A golfer takes the rear wheels off the trolley by thumb, and this catch is what locks a wheel on its 12 mm shaft. The shaft has two grooves, 9.9 mm across and 2 mm wide: one for driving and one for free rolling. The catch slides across the shaft in a flat channel, 1.7 mm high, between the hub and its cover, and may travel 1.5 mm. On one side the thumb must reach it outside the hub, which is 43 mm across; on the other a coil spring of 3 mm bore starts 8.5 mm from the shaft's axis and pushes it back. With the loaded trolley leaning on a 15° side slope, one wheel may push along its shaft with 95 N. It is wet and gritty there, and 4,000 catches are needed a year.

A blade in a 1.7 mm channel, with a thumb pad at one end, is a sheet part: 1.5 mm 304, laser cut and bent once. It needs no coating that grit could wear off.

The hole is 13 mm wide and sits 1.5 mm off the shaft's axis. At rest, its edge on the spring side therefore reaches 1 mm into the groove. That gives a crescent of about 10 mm², so 95 N presses with some 10 MPa. Pushed 1.5 mm, the hole is concentric with the shaft and clears it by 0.5 mm all round.

The body is 17 mm wide, which guides it in the channel. A tab 8 mm wide leads out to the thumb pad, whose inner face stands 24 mm from the axis. That is 2.5 mm off the hub, enough for the stroke. At the other end a finger of 2.4 x 4 mm enters the spring and keeps it in place.

The part in CadQuery (millimetres):

```python
"""Wheel catch."""

import math

import cadquery as cq

CATCH_T, CATCH_W, CATCH_BACK, CATCH_FRONT, CATCH_HOLE, CATCH_TRAVEL = 1.5, 17, 8.5, 10.5, 13, 1.5
CATCH_TAB_W, CATCH_REACH, CATCH_PAD, CATCH_FINGER_W, CATCH_FINGER_L = 8, 25.5, 7.5, 2.4, 4


def catch_outline(grow=0, stroke=0):
    """The catch as it sits in the shaft's groove; grown and drawn out by its stroke, it is its channel in the hub."""
    tab = CATCH_REACH - 2 * CATCH_T + 2 * stroke
    return (
        cq.Sketch()
        .push([((CATCH_FRONT - CATCH_BACK - stroke) / 2, 0)])
        .rect(CATCH_FRONT + CATCH_BACK + stroke + 2 * grow, CATCH_W + 2 * grow)
        .reset()
        .vertices()
        .fillet(3.5 + grow)
        .reset()
        .push([(tab / 2, 0)])
        .rect(tab, CATCH_TAB_W + 2 * grow)
        .reset()
        .clean()
    )


def catch_blade():
    return (
        catch_outline()
        .push([(-CATCH_BACK, 0)])
        .rect(2 * CATCH_FINGER_L, CATCH_FINGER_W)
        .reset()
        .push([(CATCH_TRAVEL, 0)])
        .circle(CATCH_HOLE / 2, mode="s")
        .reset()
        .clean()
    )


bend_x, bend_z = CATCH_REACH - 2 * CATCH_T, 2 * CATCH_T
diagonal = math.sqrt(0.5)

tab_end = (
    cq.Workplane("XZ")
    .moveTo(bend_x, 0)
    .threePointArc(
        (bend_x + 2 * CATCH_T * diagonal, bend_z - 2 * CATCH_T * diagonal),
        (CATCH_REACH, bend_z),
    )
    .lineTo(CATCH_REACH, CATCH_PAD)  # thumb pad
    .lineTo(CATCH_REACH - CATCH_T, CATCH_PAD)
    .lineTo(CATCH_REACH - CATCH_T, bend_z)
    .threePointArc(
        (bend_x + CATCH_T * diagonal, bend_z - CATCH_T * diagonal),
        (bend_x, CATCH_T),
    )
    .close()
    .extrude(CATCH_TAB_W / 2, both=True)
)

catch = cq.Workplane("XY").placeSketch(catch_blade()).extrude(CATCH_T).union(tab_end)

result = catch
```
